This cover closes the lower left side of an AGV, in front of wheels and belt, and comes off for service. 300 a year. Sizes are from the floor and from the robot's centre, x rearward.
- Outer face 215 from the centre plane; both corners have a radius of 55 and run on into the end covers at x ±274.6.
- The tyres' outer faces stand at 206.5.
- Bottom edge level with the floor plate's underside, at 25.
- The shell's lower edge above it runs at 243 as far as x 5, falls at 45 degrees, and goes on at 113 from x 135.
- Two brackets, 36 wide, are spot-welded inside at x ±152, between 33 and 58.
- A trim strip is bonded outside along the top edge, over at least 10.
- It must draw straight off sideways once the end covers, whose bumpers lap its corners, are off.
- Hands grip its edges; feet and boxes knock against it.

It's a panel that gets kicked and taken off, so it is 1.5 mm DC01, laser-cut flat, then rolled at the two corners and powder coated. Steel takes the spot welds of the brackets, and 1.5 leaves 7 mm to the tyres.

One sheet covers the whole side and wraps both corners. The corners stiffen it, and the seams lie on short straights beyond them, where two flat edges meet more evenly than two curved ones. The gap there is 0.5.

The top edge follows the shell's line 2 below it, at 241 in front and 111 behind, with the bends of the step rounded at 30. The trim bridges this gap, so the two sheets needn't meet exactly. The panel has no holes: all its screws sit in the brackets, and it draws off sideways. The cut edges are brushed to a break of 0.3, for hands and for the coating.

The part in build123d (millimetres):

```python
"""Left skirt."""

from math import asin, atan2, cos, hypot, sin
from build123d import *

BODY_X, BODY_Y, BODY_BOW, BODY_CORNER = 300, 215, 600, 55
ROLL_FLAT = 6  # straight between a bow and a corner
GROUND_GAP = 25
WAIST_FRONT, WAIST_REAR, WAIST_STEP_X, WAIST_BLEND, WAIST_GAP = 242, 112, 5, 30, 2
SKIRT_T = 1.5
SEAM = 0.5
DECK_TOP = 520
EDGE_BREAK = 0.3  # on cut edges that a hand meets: milled on plates, brushed on covers and trims
UP = (0, 0, 1)
SIDES = ENDS = (-1, 1)


def break_edges(part, thickness, size, below=DECK_TOP):
    """Chamfers a plate or sheet where its narrow cut faces meet its two skins. Size 0 leaves it as the laser does."""
    skins = [f for f in part.faces() if 2 * f.area > 1.1 * thickness * sum(e.length for e in f.edges())]
    edges = [e for f in skins for e in f.edges()]
    if size:
        chamfer([e for e in edges if edges.count(e) == 1 and e.center().Z < below], size)


def plan_points(grow=0, x=BODY_X, y=BODY_Y, bow=BODY_BOW, corner=BODY_CORNER, flat=ROLL_FLAT):
    """In the rear right quarter: the end of the bow, the start and the end of the corner, and the bow's last normal."""
    turn = asin((y - corner) / hypot(bow - corner, flat)) - atan2(flat, bow - corner)
    out = Vector(cos(turn), sin(turn))
    bow_end = Vector(x - bow, 0) + out * (bow + grow)
    start = bow_end + Vector(-out.Y, out.X) * flat
    return bow_end, start, start + (Vector(0, 1) - out) * (corner + grow), out


def plan(grow=0, z=0, x=BODY_X, y=BODY_Y, bow=BODY_BOW, corner=BODY_CORNER, flat=ROLL_FLAT):
    """The outline with bowed ends, grown outward by grow."""
    points = plan_points(grow, x, y, bow, corner, flat)[:3]
    with BuildSketch(Plane.XY.offset(z)) as outline:
        with BuildLine():
            for i in ENDS:
                ThreePointArc((i * points[0].X, -points[0].Y), (i * (x + grow), 0), (i * points[0].X, points[0].Y))
                Line((-points[2].X, i * points[2].Y), (points[2].X, i * points[2].Y))
                for j in SIDES:
                    bow_end, start, end = [(i * p.X, j * p.Y) for p in points]
                    if flat:
                        Line(bow_end, start)
                    RadiusArc(start, end, -i * j * (corner + grow))
        make_face()
    return outline.sketch


def band(outer, inner, z, height):
    """A wall that follows the body's outline."""
    extrude(plan(outer, z), height, dir=UP)
    extrude(plan(inner, z), height, dir=UP, mode=Mode.SUBTRACT)


def trim_to(points, mode=Mode.INTERSECT):
    """Keeps, or takes away, what stands over a polygon in plan."""
    with BuildSketch() as area:
        with BuildLine():
            Polyline(*points, close=True)
        make_face()
    extrude(area.sketch, DECK_TOP, both=True, mode=mode)


def cut_at_waist(shift, keep):
    """Keeps what lies above (1) or below (-1) the stepped waist line, shifted upward."""
    far, step_end = 2 * BODY_X, WAIST_STEP_X + WAIST_FRONT - WAIST_REAR
    with BuildSketch(Plane.XZ) as side:
        with BuildLine():
            line = FilletPolyline((-far, WAIST_FRONT + shift), (WAIST_STEP_X, WAIST_FRONT + shift), (step_end, WAIST_REAR + shift), (far, WAIST_REAR + shift), radius=WAIST_BLEND)
            Polyline(line @ 1, ((line @ 1).X, -keep * far), ((line @ 0).X, -keep * far), line @ 0)
        make_face()
    extrude(side.sketch, far, both=True, mode=Mode.SUBTRACT)


def end_panel_area(end, gap):
    """The part of the outline that an end panel takes: up to the middle of the straights."""
    bow_end, start, _, out = plan_points()
    seam = (bow_end + start) / 2 + Vector(-out.Y, out.X) * gap
    half = [seam - out * 40, seam + out * 80]
    return [(end * p.X, p.Y) for p in half] + [(end * p.X, -p.Y) for p in half[::-1]]


def left_of_the_seams():
    for end in ENDS:
        trim_to(end_panel_area(end, SEAM / 2), Mode.SUBTRACT)
    split(bisect_by=Plane.XZ, keep=Keep.TOP)


def side_skirt():
    band(0, -SKIRT_T, GROUND_GAP, WAIST_FRONT)
    cut_at_waist(-WAIST_GAP / 2, -1)
    left_of_the_seams()


edge = EDGE_BREAK

with BuildPart() as part:
    side_skirt()
    break_edges(part, SKIRT_T, edge)

result = part.part
```
